This end shield carries a servo motor on its machine, with x = 0 at the flange face and x positive into the motor: pilot 130 j6 × 3.5, four M10 screws on a 165 circle at 45° with heads behind the flange, a 52 × 10 shaft seal from x = −3, and a 62 × 16 ball bearing from x = 11. Its neighbours are a retainer, 94 across, at x = 30.3 with four M6 threads on an 80 circle at 45°, screwed from the front with a copper sealing ring, 10 across and 1 thick, under each head; end turns 127 across that reach forward, with their insulation, to x = 38.7; and at x = 46 a housing with a 143 bore, M8 threads at (69, 41.5) and its quarter turns, and a cross section 159 over arms 98 wide, each with nine 5 mm grooves at 7.8 pitch. It takes 1200 N radially and 440 N axially at the bearing and 31.2 Nm, sealed to IP67 at about 100 °C; 1,500 a year.

The bearing must stay tight and square at 100 °C, so the shield is grey iron, which grows nearly as bearing steel does. Sand casting suits 1,500 a year.

The flange is 160 × 162 and 14 thick. Behind each corner the body is hollowed, with a 17 mm spot face for the M10 head. Inside, a 74 mm hub leaves 6 mm round the bearing. Four lobes take the retainer screws, and four ribs 6 thick at the root tie the hub to the outer wall. The bearing's shoulder is bored to 55, so it touches only the outer ring.

A 7 mm spigot enters the housing with an O-ring in a groove 1.5 deep. It is hollow, 134 inside at its tip, to clear the end turns.

The outer grooves leave ribs of 2.8 mm, which would not fill in sand, so they are milled. Sides have 1° of draft and pockets 2°. The seal and bearing seats, pilot and spigot are turned.

The model, in CadQuery:

```python
"""Front shield.

The brief's x is z here: z = 0 is the flange face, and z runs into the motor. A name that ends in _X is a station along z.
"""

from math import acos, cos, degrees, radians, sin, sqrt, tan
import cadquery as cq

CLEARANCE = {3: 3.4, 4: 4.5, 5: 5.5, 6: 6.6, 8: 9.0}
COUNTERBORE = {4: 8.0, 6: 11.0, 8: 14.0}
LEAD_IN = 0.5
SPOT_FACE = 1.5
DRAFT = 1.0  # degrees, on the outside of castings
CORE_DRAFT = 2.0  # degrees, in their pockets
CAST_R = 2  # their inside corners
FLANGE_W, FLANGE_H, FLANGE_T, FLANGE_R = 160, 162, 14, 33
PILOT_D, PILOT_H = 130, 3.5  # j6
RELIEF_D, RELIEF_DEPTH = 103, 0.5
MOUNT_CIRCLE, MOUNT_HOLE = 165, 12
MOUNT_SEAT_D, MOUNT_SEAT_X = 17, FLANGE_T - SPOT_FACE  # spot face for an M10 cap screw
BODY = 159
ARM = 98
GROOVES, GROOVE_PITCH, GROOVE_W = 9, 7.8, 5  # on top and underneath as on the sides
GROOVE_CIRCLE = 151
RAIL_MID = 41.5
TIE_OUT = 69  # the four tie screws stand in a pinwheel, each in the middle of a rail
HOUSING_X = 46
SPIGOT_L = 7
SPIGOT_PLAY = 0.08
FRONT_REGISTER_D, FRONT_SPIGOT_BORE = 143, 134  # the front end turns reach into this spigot
ORING_DEPTH = 1.5
ORING_GROOVE = 2.65
CORNER_FLAT, CORNER_BLEND, ROOT_R = 7, 4, 2.5
FLUTE_X, FLUTE_NOSE, FLUTE_DEPTH = 16.5, 1, 7  # grooves are milled, since ribs of 2.8 do not fill in sand
RIB_END_R, RAIL_END_R = 4, 1.5  # ribs and rails are rounded off toward the seam
SEAL_D = 52
SEAL_L = 10
SEAL_X = RELIEF_DEPTH - PILOT_H
SEAL_STOP_D, BEARING_STOP_D = 48, 55
BEARING_D = 62
BEARING_X = 11
HUB_D, LOBE_D, LOBE_BLEND, POCKET_X, RIB_T, RIB_H = 74, 15, 4, 5, 6, 16
RETAINER_CIRCLE, RETAINER_SCREW = 80, 6
RETAINER_SEAT_X = 8
RETAINER_X = 30
FRONT_SCREW = 8


def polar(radius, angle):
    return radius * cos(radians(angle)), radius * sin(radians(angle))


def turned(point, angle):
    (x, y), (c, s) = point, polar(1, angle)
    return x * c - y * s, x * s + y * c


def bolt_circle(diameter, count, first):
    return [polar(diameter / 2, first + 360 * k / count) for k in range(count)]


MOUNT_HOLES = bolt_circle(MOUNT_CIRCLE, 4, 45)
TIE_HOLES = [turned((TIE_OUT, RAIL_MID), 90 * k) for k in range(4)]
RETAINER_HOLES = bolt_circle(RETAINER_CIRCLE, 4, 45)
GROOVE_PLACES = [(k - GROOVES // 2) * GROOVE_PITCH for k in range(GROOVES)]


def quarter_turns(part, k):
    return part.rotate((0, 0, 0), (0, 0, 1), 90 * k)


def round_piece(points):
    """A round piece from the corners (radius, z) of its half section."""
    return cq.Workplane("XZ").polyline(points).close().revolve(360, (0, 0, 0), (0, 1, 0))


def sunk(points, diameter, start, end):
    """What holes at these points take out between two stations."""
    return cq.Workplane("XY", origin=(0, 0, start)).pushPoints(points).circle(diameter / 2).extrude(end - start)


def spigot(root, way, register):
    """Outline of a spigot with its O-ring groove, from the joint face at z = root to its tip."""
    r, groove = (register - SPIGOT_PLAY) / 2, register / 2 - ORING_DEPTH
    near, far = (SPIGOT_L - ORING_GROOVE) / 2, (SPIGOT_L + ORING_GROOVE) / 2
    steps = [(r, 0), (r, near), (groove, near), (groove, far), (r, far), (r, SPIGOT_L - LEAD_IN), (r - LEAD_IN, SPIGOT_L)]
    return [(radius, root + way * z) for radius, z in steps]


def groove_floor(across):
    return round(sqrt((GROOVE_CIRCLE / 2) ** 2 - across**2), 1)


def flute_path(across, side):
    """One groove of the front shield, as (z, distance from the axis) of its round bottom's centre: it deepens toward the housing."""
    nose = side - FLUTE_X * tan(radians(DRAFT)) - FLUTE_NOSE
    end = max(groove_floor(across), BODY / 2 - FLUTE_DEPTH)
    return (FLUTE_X, round(nose + GROOVE_W / 2, 2)), (HOUSING_X + GROOVE_W / 2, end + GROOVE_W / 2)


def flute(across, side):
    (z0, x0), (z1, x1) = flute_path(across, side)
    start = cq.Plane((x0, across, z0), (0, 1, 0), (x1 - x0, 0, z1 - z0))
    nose = cq.Workplane(start).sphere(GROOVE_W / 2, angle1=-90, angle2=0)
    return cq.Workplane(start).center(0, -GROOVE_W).slot2D(3 * GROOVE_W, GROOVE_W, 90).extrude(z1 - z0 + 1).union(nose)


def seam_edge_top(side, radius):
    """Where the rounding toward the seam begins, just above the drafted side."""
    return round(side - (HOUSING_X - radius) * tan(radians(DRAFT)) + 0.1, 2)


def seam_edge(side, radius, reach):
    """What that rounding takes off one side of the front shield, as far as reach from its middle."""
    x, z = seam_edge_top(side, radius) - radius, HOUSING_X - radius
    middle = radius * sqrt(0.5)
    return (
        cq.Workplane("XZ")
        .moveTo(x + radius, z)
        .lineTo(x + radius + 1, z)
        .lineTo(x + radius + 1, z + radius + 1)
        .lineTo(x, z + radius + 1)
        .lineTo(x, z + radius)
        .threePointArc((x + middle, z + middle), (x + radius, z))
        .close()
        .extrude(reach, both=True)
    )


def corner_hollow():
    """The room for a mounting bolt behind one corner of the flange."""
    wall, far = ARM / 2, FLANGE_H
    corners = [(far, wall), (far, far), (wall, far), (wall, wall + CORNER_FLAT), (wall + CORNER_FLAT, wall)]
    outline = cq.Sketch().polygon([*corners, corners[0]]).vertices().fillet(CORNER_BLEND)
    return (
        cq.Workplane("XY", origin=(0, 0, FLANGE_T))
        .placeSketch(outline)
        .extrude(HOUSING_X, taper=-DRAFT)
        .faces("<Z")
        .edges()
        .fillet(ROOT_R)
    )


def bearing_hub():
    """The bearing hub with its four screw lobes, drafted from its top down to the pocket's floor."""
    hub, lobe, out = HUB_D / 2, LOBE_D / 2, RETAINER_CIRCLE / 2
    # the blend's centre, seen from the axis with the lobe straight ahead
    to_hub, to_lobe = hub + LOBE_BLEND, lobe + LOBE_BLEND
    angle = degrees(acos((out**2 + to_hub**2 - to_lobe**2) / (2 * out * to_hub)))
    x, y = polar(to_hub, angle)
    x, y = out + (x - out) * lobe / to_lobe, y * lobe / to_lobe  # where blend and lobe meet
    plan = cq.Workplane(cq.Plane((0, 0, RETAINER_X), (1, 0, 0), (0, 0, -1))).moveTo(*polar(hub, angle - 45))
    for k in range(4):
        ahead = 90 * k + 45
        plan = (
            plan.threePointArc(polar(hub, ahead - 45), polar(hub, ahead - angle))
            .tangentArcPoint(turned((x, -y), ahead), relative=False)
            .threePointArc(polar(out + lobe, ahead), turned((x, y), ahead))
            .tangentArcPoint(polar(hub, ahead + angle), relative=False)
        )
    return plan.close().extrude(RETAINER_X - POCKET_X, taper=-CORE_DRAFT)


def shield_pocket():
    """The room in the front shield, round the bearing hub with its four screw lobes and four ribs."""
    foot, crest = RIB_T / 2, RIB_T / 2 - RIB_H * tan(radians(CORE_DRAFT))
    ribs = (
        cq.Workplane("YZ")
        .polyline([(-foot, POCKET_X), (foot, POCKET_X), (crest, POCKET_X + RIB_H), (-crest, POCKET_X + RIB_H)])
        .close()
        .extrude(FLANGE_W / 2, both=True)
    )
    tip = HOUSING_X + SPIGOT_L
    wall = [(FRONT_SPIGOT_BORE / 2 + (z - tip) * tan(radians(CORE_DRAFT)), z) for z in (POCKET_X, tip)]
    return (
        round_piece([(0, POCKET_X), *wall, (0, tip)])
        .cut(bearing_hub())
        .cut(ribs)
        .cut(quarter_turns(ribs, 1))
        # the floor's edges and the upright ones at the rib ends
        .edges()
        .filter(lambda e: e.Center().z < POCKET_X + RIB_H / 2 + 1)
        .fillet(CAST_R)
    )


def front_shield_body():
    """The outside of the front shield as it is cast."""
    flange = cq.Sketch().rect(FLANGE_W, FLANGE_H).vertices().fillet(FLANGE_R)
    body = cq.Workplane("XY").placeSketch(flange).extrude(HOUSING_X, taper=DRAFT)
    hollow = corner_hollow()
    for k in range(4):
        body = body.cut(quarter_turns(hollow, k))
    return body


def pilot_section():
    """The pilot, from its relieved middle out to the flange face."""
    relief, pilot = RELIEF_D / 2, PILOT_D / 2 - 0.002
    return [(relief, SEAL_X), (relief + RELIEF_DEPTH, -PILOT_H), (pilot - LEAD_IN, -PILOT_H), (pilot, LEAD_IN - PILOT_H), (pilot, 0)]


def front_shield_bore():
    """Seal seat, its stop, and the bearing seat with a shoulder that touches only the outer ring."""
    seal, stop, seat = SEAL_D / 2, SEAL_STOP_D / 2, BEARING_D / 2 + 0.005
    return [(seal + LEAD_IN, SEAL_X), (seal, SEAL_X + LEAD_IN), (seal, SEAL_X + SEAL_L), (stop, SEAL_X + SEAL_L), (stop, BEARING_X - 1),
            (BEARING_STOP_D / 2, BEARING_X - 1), (BEARING_STOP_D / 2, BEARING_X), (seat, BEARING_X), (seat, RETAINER_X - LEAD_IN), (seat + LEAD_IN, RETAINER_X)]


shield = front_shield_body()
for k in range(4):
    side = (FLANGE_H if k % 2 else FLANGE_W) / 2
    for across in GROOVE_PLACES:
        shield = shield.cut(quarter_turns(flute(across, side), k))
    shield = shield.cut(quarter_turns(seam_edge(side, RIB_END_R, GROOVE_PLACES[-1]), k))
    shield = shield.cut(quarter_turns(seam_edge(side, RAIL_END_R, ARM / 2 + 1), k))

shield = (
    shield.union(round_piece([(0, SEAL_X), *pilot_section(), (0, 0)]))
    .union(round_piece([(0, HOUSING_X), *spigot(HOUSING_X, 1, FRONT_REGISTER_D), (0, HOUSING_X + SPIGOT_L)]))
    .cut(shield_pocket())
    .cut(round_piece([(0, SEAL_X), *front_shield_bore(), (0, RETAINER_X)]))
    .cut(sunk(MOUNT_HOLES, MOUNT_HOLE, 0, FLANGE_T))
    .cut(sunk(MOUNT_HOLES, MOUNT_SEAT_D, MOUNT_SEAT_X, HOUSING_X))
    .cut(sunk(TIE_HOLES, COUNTERBORE[FRONT_SCREW], 0, FLANGE_T))
    .cut(sunk(TIE_HOLES, CLEARANCE[FRONT_SCREW], 0, HOUSING_X))
    .cut(sunk(RETAINER_HOLES, COUNTERBORE[RETAINER_SCREW], SEAL_X, RETAINER_SEAT_X))
    .cut(sunk(RETAINER_HOLES, CLEARANCE[RETAINER_SCREW], SEAL_X, RETAINER_X))
)

result = shield
```
